The gyro on a small quadcopter's controller board misreads when the motors shake it. Four of these pieces, one at each corner hole, carry the board and keep that vibration out.

Heights are in mm from the seat of the post on which each one stands:

- Post: a pin 2.8 across and 4.4 high, rising from a seat 4.3 across.
- Board: 0.8 thick, underside at 1.0, with a hole 4.0 across. The piece must stay in the board while the board is lowered over the posts.
- Above: a flat plate at least 5 across is screwed down onto the pin's top, at 4.4. Nothing may rattle beneath it.
- Vibration: 450 Hz in the hover to 670 Hz at full throttle, from motors turning at 27,000 to 40,000 rpm.
- Shock: falls from 2 m, with a board of about 4 g on four posts.

A year's build takes 80,000.

Soft support in a small space, and a shape that snaps into a hole, call for rubber. Silicone stays soft and springs back after being squeezed, and compression moulding suits so small a ring.

It is a spool. A waist 4.0 mm across and 0.8 mm high fills the board's hole, between flanges 4.9 mm across. They overlap the board by 0.45 mm all round: enough to hold it, yet small enough to push through. The lower flange is 1.0 mm thick and sets the board's height. It is also the short end that strips out of the mould.

The 2.8 mm bore fits the pin and leaves 0.6 mm of silicone between pin and board, so the two never touch. Free height is 4.6 mm. The plate above squeezes it by 0.2 mm to 4.4 mm, which takes up play without making it hard. Chamfers of 0.3 mm at the lower end lead it into the board and over the pin.

In silicone of a usual 30 Shore A, this shape fails to keep the vibration out. The modulus is then about 1.1 MPa, and the board bears on a ring of 6.3 mm², with 1.0 mm of silicone below and 2.6 mm above: 1.1 × 6.3 × (1/1.0 + 1/2.6) = 9.6 N/mm a piece, or 38 N/mm for four. On that a 4 g board resonates at about 490 Hz, within the motors' range, and the shake grows. So the silicone is 10 Shore A, about 0.4 MPa, which brings the resonance down to about 300 Hz. A quarter of the shake then gets through at full throttle, but still some four fifths in the hover.

So in the hover the softer piece alone still misses the need, and the designer of the controller's program is asked to filter the gyro's signal as well, with a second-order low-pass at 150 Hz. It passes about (150/450)², a ninth, of what is left at 450 Hz: 0.8 × 1/9 = 0.09 of the shake. The board itself still shakes.

The model, in CadQuery:

```python
"""Damper. A spool in silicone of 10 Shore A, drawn free: its waist holds the board, and the plate above squeezes it down to the pin's top"""

import cadquery as cq

LEAD_IN = 0.3
PAD_TOP = 17.8
POST_D = 2.8
POST_TOP = 22.2
PCB_T = 0.8
FC_Z = 18.8
FC_HOLE = 4
DAMPER_D, DAMPER_SQUEEZE = 4.9, 0.2

groove, height = FC_Z - PAD_TOP, POST_TOP - PAD_TOP + DAMPER_SQUEEZE
section = [
    (POST_D / 2, LEAD_IN),
    (POST_D / 2 + LEAD_IN, 0),
    (DAMPER_D / 2 - LEAD_IN, 0),
    (DAMPER_D / 2, LEAD_IN),
    (DAMPER_D / 2, groove),
    (FC_HOLE / 2, groove),
    (FC_HOLE / 2, groove + PCB_T),
    (DAMPER_D / 2, groove + PCB_T),
    (DAMPER_D / 2, height - LEAD_IN),
    (DAMPER_D / 2 - LEAD_IN, height),
    (POST_D / 2, height),
]

result = cq.Workplane("XZ").polyline(section).close().revolve(360, (0, 0, 0), (0, 1, 0))
```
